- The piece joins the top of a light arm's upper tube to its elbow servo.
- Datum: elbow axis along x at the origin, y up along the tube, z forward; mm.
- Tube: 30 (x) by 20 (z), centred at z -58, top end at y 24. M3 threads in both narrow sides at y 18 and -9. Its front has a cable bush with a 14 head at y 0, snapped in from the front once the tube is in its pocket.
- Servo: x ±15, y ±12.5, z -32.5 to 12.5. M2 threads in both faces at y ±9, z -28. Horn and idler, 20 across, stand out 3 on each side. Bus sockets: one in the tail, one underneath at z -23.5; each plug needs 8 x 12.
- The elbow's cheeks turn on horn and idler, 41 apart inside; round bosses on them, 21 across, reach in to both. The rest of the elbow stays 34 from the axis, its screw heads 32, from 100° above level to 80° below.
- Torque: 2.9 N m at most.
- 200 a year.

Two boxes at right angles have to be held together, the tube's middle 58 mm behind the elbow axis, with a cable passing between them. Printed in PA12, one piece does this without tooling.

The tube goes up into a 30.2 x 20.3 mm pocket and stops against a sloping top, about 5 mm thick at its middle. The servo slides in from the front, between walls 30.2 mm apart. The side screws draw both pockets tight, so the fit can be loose enough to assemble by hand. Screw heads are sunk, with 2.5 mm of nylon left under the M3 and 2 mm under the M2.

The head is 40 mm wide, which leaves 0.5 mm to each elbow cheek. Its sides end 9 mm behind the axis and are cut out round the horn, and the brow slopes back to let the elbow swing up.

Behind the servo's tail 13 mm stay free for the plug, and a 14.6 mm hole leads to the tube's bush. An 8 x 12 mm window opens the lower socket.

CAD program (CadQuery, mm):

```python
"""Leader head."""

import math
import cadquery as cq

SIDES = (1, -1)
LEADER_OFFSET = 58
CLEAR = {2: 2.4, 3: 3.4, 4: 4.5, 6: 6.6}
HEAD_ROOM = {2: 4.2, 3: 6.2, 4: 7.6}
GAP = 0.3  # round printed pieces
SNUG = 0.1  # where screws draw a printed wall tight
PLUG_WINDOW = (8, 12)
BUSH_HEAD = (14, 0.8)
SIDE_SOCKET = -23.5
SERVO_THICK, SERVO_HIGH, SERVO_HORN_D = 25, 30, 20
SERVO_ACROSS, SERVO_ROWS = 9, (9, -9, -28)
TUBE_W, TUBE_D, TUBE_R = 30, 20, 2
HEAD_W, HEAD_TOP, HEAD_CHIN, HEAD_BACK, HEAD_FRONT, HEAD_BROW = 40, 32, -16, -73, -9, (22, -26)
HEAD_TUBE_TOP, HEAD_TUBE_SCREWS = 24, (18, -9)


def outline(workplane, corners):
    """A closed wire through corners (u, v) or (u, v, radius)."""
    points, turns = [cq.Vector(*c[:2]) for c in corners], []
    for k, (p, c) in enumerate(zip(points, corners)):
        a, b = (points[k - 1] - p).normalized(), (points[(k + 1) % len(points)] - p).normalized()
        r, half = (c[2] if len(c) > 2 else 0), a.getAngle(b) / 2
        turn = (p + a * (r / math.tan(half)), p + (a + b).normalized() * (r / math.sin(half) - r), p + b * (r / math.tan(half))) if r else (p,)
        turns.append([(q.x, q.y) for q in turn])
    wire = workplane.moveTo(*turns[0][-1])
    for turn in turns[1:] + turns[:1]:
        wire = wire.lineTo(*turn[0])
        if len(turn) > 1:
            wire = wire.threePointArc(turn[1], turn[2])
    return wire.close()


def case_holes(*rows):
    return [(side * SERVO_ACROSS, SERVO_ROWS[row]) for row in rows for side in SIDES]


half, tube = HEAD_W / 2, -LEADER_OFFSET
lip, case = SERVO_THICK / 2 + GAP, SERVO_HIGH / 2 + SNUG
side_view = [(HEAD_TOP, HEAD_BACK, 3), (*HEAD_BROW, 8), (lip + 1.6, HEAD_FRONT), (-lip - 2, HEAD_FRONT), (HEAD_CHIN, HEAD_BROW[1], 20), (HEAD_CHIN, HEAD_BACK, 4)]

head = (
    outline(cq.Workplane("YZ", origin=(-half, 0, 0)), side_view)
    .extrude(HEAD_W)
    .faces("<X or >X")
    .edges()
    .fillet(1.5)
)

floor = tube + TUBE_D / 2 + 2.5
servo_room = cq.Workplane("XY", origin=(0, 0, floor)).rect(2 * case, 2 * lip).extrude(-floor)
tube_room = (
    cq.Workplane("XY", origin=(0, (HEAD_CHIN + HEAD_TUBE_TOP) / 2, tube))
    .box(TUBE_W + 2 * SNUG, HEAD_TUBE_TOP - HEAD_CHIN, TUBE_D + GAP)
    .edges("|Y")
    .fillet(TUBE_R)
)
horn = cq.Workplane("YZ", origin=(-half, 0, 0)).circle(SERVO_HORN_D / 2 + 1).extrude(HEAD_W)
bush = cq.Workplane("XY", origin=(0, 0, tube)).circle(BUSH_HEAD[0] / 2 + GAP).extrude(TUBE_D)
plug_window = (
    cq.Workplane("XY", origin=(0, HEAD_CHIN / 2, SIDE_SOCKET))
    .box(PLUG_WINDOW[1], -HEAD_CHIN, PLUG_WINDOW[0])
    .edges("|Y")
    .fillet(2)
)
head = head.cut(servo_room).cut(tube_room).cut(horn).cut(bush).cut(plug_window)

for side in SIDES:
    cheek = cq.Workplane(cq.Plane(origin=(side * half, 0, 0), xDir=(0, 1, 0), normal=(side, 0, 0)))
    head = (
        head.copyWorkplane(cheek)
        .pushPoints([(y, side * z) for y, z in case_holes(2)])
        .cboreHole(CLEAR[2], HEAD_ROOM[2], half - case - 2, half)
    )
    head = (
        head.copyWorkplane(cheek)
        .pushPoints([(y, side * tube) for y in HEAD_TUBE_SCREWS])
        .cboreHole(CLEAR[3], HEAD_ROOM[3], half - TUBE_W / 2 - SNUG - 2.5, half)
    )

result = head
```
